- Job: bring vacuum from a fixed bearing housing into a turning spindle, and space the spindle's two bearings.
- Datum: the lower bearing's upper face. The upper bearing starts at 10.
- Bearing outer rings are 23.1 inside and 26 outside. The inner rings, up to 19.9 across, turn and must not be touched.
- Housing bore: 26 H7, with a 2 mm vacuum hole at height 5, which ends in a groove 4 wide and 0.4 deep round the bore. Two O-rings, 24 x 1, seal above and below it.
- Spindle: 16.985 across, with a 2 mm cross hole at height 5.
- Two PTFE lip seals, 17 x 22 x 3 and 22.1 outside as supplied, run dry on the spindle.
- Loads: about 375 N of clamping between the outer rings; -80 kPa inside.
- Clean room, 5 to 40 °C; 300 a year.

Air has to pass at every spindle angle, so the sleeve holds one lip seal on each side of a ring-shaped chamber. It is turned from stainless 303, cross-drilled, ground and passivated. Passivation adds no thickness, so the seal seats stay at size.

- **Seal seats:** 22 across, which grips the 22.1 seals. The outer air pushes each inward with 153 mm² x 0.08 MPa = 12 N, so each has a shoulder behind it. The seals end 0.5 inside the sleeve, clear of the turning inner rings.
- **End faces:** they start at 23 across and so press only on the outer rings.
- **Air path:** a channel 2 wide and 1.5 deep adds 3 mm² to the housing's shallow groove, so air passes freely at whatever angle the sleeve goes in. Two 1.8 holes lead to the 18.5 bore, which leaves 0.76 round the spindle.
- **O-ring grooves:** 24.4 across, 3 above and below the middle. In the 26 bore they squeeze the 1 mm cord by 20%.

The model, in CadQuery:

```python
"""Seal sleeve. Leads the vacuum into the turning spindle between two lip seals, which the outer air presses on their shoulders."""

import cadquery as cq

slip = 0.03  # play of the sleeve in the housing bore
edge = 0.3  # broken edges
bearing_d = 26
sleeve_h, sleeve_bore, sleeve_port_d = 10, 18.5, 1.8
seal_d = 22
seal_w = 3
seal_seat_h = 3.5
seal_mouth_d = 23
sleeve_groove_d = 24.4
sleeve_groove_w = 1.5
ring_offset = 3
channel_w, channel_d = 2, 23


def turned(*profile):
    """Revolves a closed profile of (diameter, z) about z."""
    return (
        cq.Workplane("XZ")
        .polyline([(d / 2, z) for d, z in profile])
        .close()
        .revolve(360, (0, 0, 0), (0, 1, 0))
    )


def ring(inner, outer, z0, z1):
    return cq.Workplane("XY", origin=(0, 0, z0)).circle(outer / 2).circle(inner / 2).extrude(z1 - z0)


middle, outside = sleeve_h / 2, bearing_d - slip
end = [(sleeve_bore, seal_seat_h), (seal_d, seal_seat_h), (seal_d, seal_seat_h - seal_w), (seal_mouth_d, 0), (outside - edge, 0), (outside, edge)]
sleeve = turned(*end, *((d, sleeve_h - z) for d, z in reversed(end)))
for z in (middle - ring_offset, middle + ring_offset):
    sleeve = sleeve.cut(ring(sleeve_groove_d, bearing_d, z - sleeve_groove_w / 2, z + sleeve_groove_w / 2))
sleeve = sleeve.cut(ring(channel_d, bearing_d, middle - channel_w / 2, middle + channel_w / 2))
port = cq.Workplane("YZ", origin=(0, 0, middle)).circle(sleeve_port_d / 2).extrude(bearing_d / 2, both=True)
sleeve = sleeve.cut(port)

result = sleeve
```
